- On a counting disc that turns anticlockwise, this piece moves pills from the hub out to the rim. Pills start at 4 mm.
- Datum: disc axis and disc top. The hub is 62 mm across up to 12 mm high, then a cone to 24 mm across at 33 mm. The drum around the disc has an inner radius of 76 mm.
- It hangs from two spacers that end 31 mm above the disc, each with an M4 stud 6 mm long. One is the pivot, 32.1 mm from the axis. The other is 41.8 mm from the pivot; at the widest setting it lies 118 degrees anticlockwise from the outward radius, and it swings 41 degrees clockwise.
- The way left at the drum must range from at least 25 mm to at most 5 mm.
- Room round the axis: from 10 degrees before the pivot to 120 degrees after it.
- A jam pushes with 34 N at the outer end.
- Food-safe, wiped damp; 200 a year.

Pills must leave the hub without a pocket to lodge in. The face is therefore one arc of 41 mm radius, which starts 10 degrees outside the hub's tangent and sweeps 105 degrees. Its edge clears the hub by 0.6 mm at the widest setting. Swung through its range, the rounded tail leaves about 26 to 4 mm to the drum.

The piece is 30 mm high and hangs 1 mm above the disc, too little for a 4 mm tablet. The pivot lies almost on the hub's edge, so its thread needs a 10 mm boss. That boss occupies only the top 13 mm, where the cone has drawn back.

Acetal slides well and is safe with pills. It is faced to height and milled from plate in light cuts. The band is 9 mm wide, which leaves 2.5 mm beside the second M4 thread. A jam bends the tail, 25 mm beyond that post: 34 x 25 / 405 = 2 MPa.

The model, in CadQuery:

```python
"""Spiral guide. About its nose, with x pointing away from the hub at the widest setting. It is faced to height, and runs 1 over the disc."""

import math
import cadquery as cq

HUB_D = 62
GUIDE_H, GUIDE_W, GUIDE_R, GUIDE_RAKE, GUIDE_SWEEP = 30, 9, 41, 10, 105  # its face is an arc that leaves the hub at the rake
NOSE_GAP, NOSE_LAND = 0.6, 0.5  # it ends in a scraper at the hub, and swings about that edge, which is the pivot
GUIDE_BOSS_D, GUIDE_BOSS_H, GUIDE_OVERHANG, GUIDE_POST_AT, GUIDE_STUD_L = 10, 13, 4, 65, 6  # the pivot's boss reaches over the hub's cone


def polar(r, angle, x=0, y=0):
    return x + r * math.cos(math.radians(angle)), y + r * math.sin(math.radians(angle))


NOSE_R = HUB_D / 2 + NOSE_GAP + NOSE_LAND
GUIDE_CENTRE = polar(GUIDE_R, 180 - GUIDE_RAKE)
GUIDE_POST = polar(GUIDE_R - GUIDE_W / 2, GUIDE_POST_AT - GUIDE_RAKE, *GUIDE_CENTRE)
GUIDE_POSTS = [(0, 0), GUIDE_POST]
PITCH = {2: 0.4, 3: 0.5, 4: 0.7, 5: 0.8, 6: 1}


def bit(*points):
    """A round piece from its half section, as radius and height."""
    return cq.Workplane("XZ").polyline(points).close().revolve(360, (0, 0, 0), (0, 1, 0))


def blind_tap(d, start, depth):
    r, core = d / 2, (d - PITCH[d]) / 2
    thread = start + math.ceil(2 * (depth + 1.5 * PITCH[d])) / 2
    drilled = thread + math.ceil(4 * PITCH[d]) / 2 + 0.5
    return bit((0, 0.5 - start), (r, 0.5 - start), (r, -thread), (core, -thread), (core, -drilled), (0, -drilled - 0.6 * core))


def barrel(d, z0, z1, x=0, y=0):
    return cq.Workplane("XY", origin=(x, y, z0)).circle(d / 2).extrude(z1 - z0)


hub, mid, step = NOSE_R - NOSE_LAND, GUIDE_R - GUIDE_W / 2, GUIDE_H - GUIDE_BOSS_H
start, end = -GUIDE_RAKE, GUIDE_SWEEP - GUIDE_RAKE


def band(z0, z1):
    inner, halfway = GUIDE_R - GUIDE_W, (start + end) / 2
    return (
        cq.Workplane("XY", origin=(0, 0, z0))
        .moveTo(*polar(GUIDE_R, start, *GUIDE_CENTRE))
        .threePointArc(polar(GUIDE_R, halfway, *GUIDE_CENTRE), polar(GUIDE_R, end, *GUIDE_CENTRE))
        .threePointArc(polar(GUIDE_W / 2, end + 90, *polar(mid, end, *GUIDE_CENTRE)), polar(inner, end, *GUIDE_CENTRE))
        .threePointArc(polar(inner, halfway, *GUIDE_CENTRE), polar(inner, start, *GUIDE_CENTRE))
        .close()
        .extrude(z1 - z0)
    )


head = (
    band(step, GUIDE_H)
    .union(barrel(GUIDE_BOSS_D, step, GUIDE_H))
    .edges("|Z")
    .edges(cq.selectors.NearestToPointSelector((0, GUIDE_BOSS_D / 2, (step + GUIDE_H) / 2)))
    .fillet(GUIDE_W / 2)
    .cut(barrel(2 * (hub - GUIDE_OVERHANG), step, GUIDE_H, -NOSE_R))
)
guide = band(0, step).cut(barrel(2 * hub, 0, step, -NOSE_R)).union(head)
for x, y in GUIDE_POSTS:
    guide = guide.cut(blind_tap(4, 0, GUIDE_STUD_L).translate((x, y, GUIDE_H)))

result = guide
```
